Air in a robot vacuum cleaner passes from a fixed duct down into a blower that floats on rubber and hums at 18,500 rpm, and the joint between them must be airtight at 2.2 kPa without passing the hum on. On the blower's axis, the duct's flat floor has a round opening of 30 mm, and the blower's flat top, 2 mm below it, has an inlet of 26 mm; there is flat room on both out to 48 mm across. The yearly need is 100,000 pieces.

Only a soft ring can bridge a gap between one part that is fixed and one that trembles. Foam 3 mm thick is squeezed to the 2 mm gap. The third it loses keeps it pressed on both faces when the blower moves or sits a few tenths low, and it stays too soft to carry much vibration.

The bore is 30 mm, flush with the duct's opening, so no foam hangs into the air stream where the fan could suck at it. A ring 3 mm wide, 36 mm outside, is as wide as it is thick, so it doesn't fold over when the duct comes down. Its area is only 311 mm², which at roughly 10 kPa presses on the blower's mount with some 3 N.

It is a plain ring, die-cut from sheet.

The part in CadQuery (millimetres):

```python
"""Fan seal."""

import cadquery as cq

SEAL_T = 3
SEAL_W = 3
FAN_EYE = 26
GUARD_D = FAN_EYE + 4

outer = GUARD_D + 2 * SEAL_W
bore = GUARD_D
thick = SEAL_T

result = cq.Workplane("XY").circle(outer / 2).circle(bore / 2).extrude(thick)
```
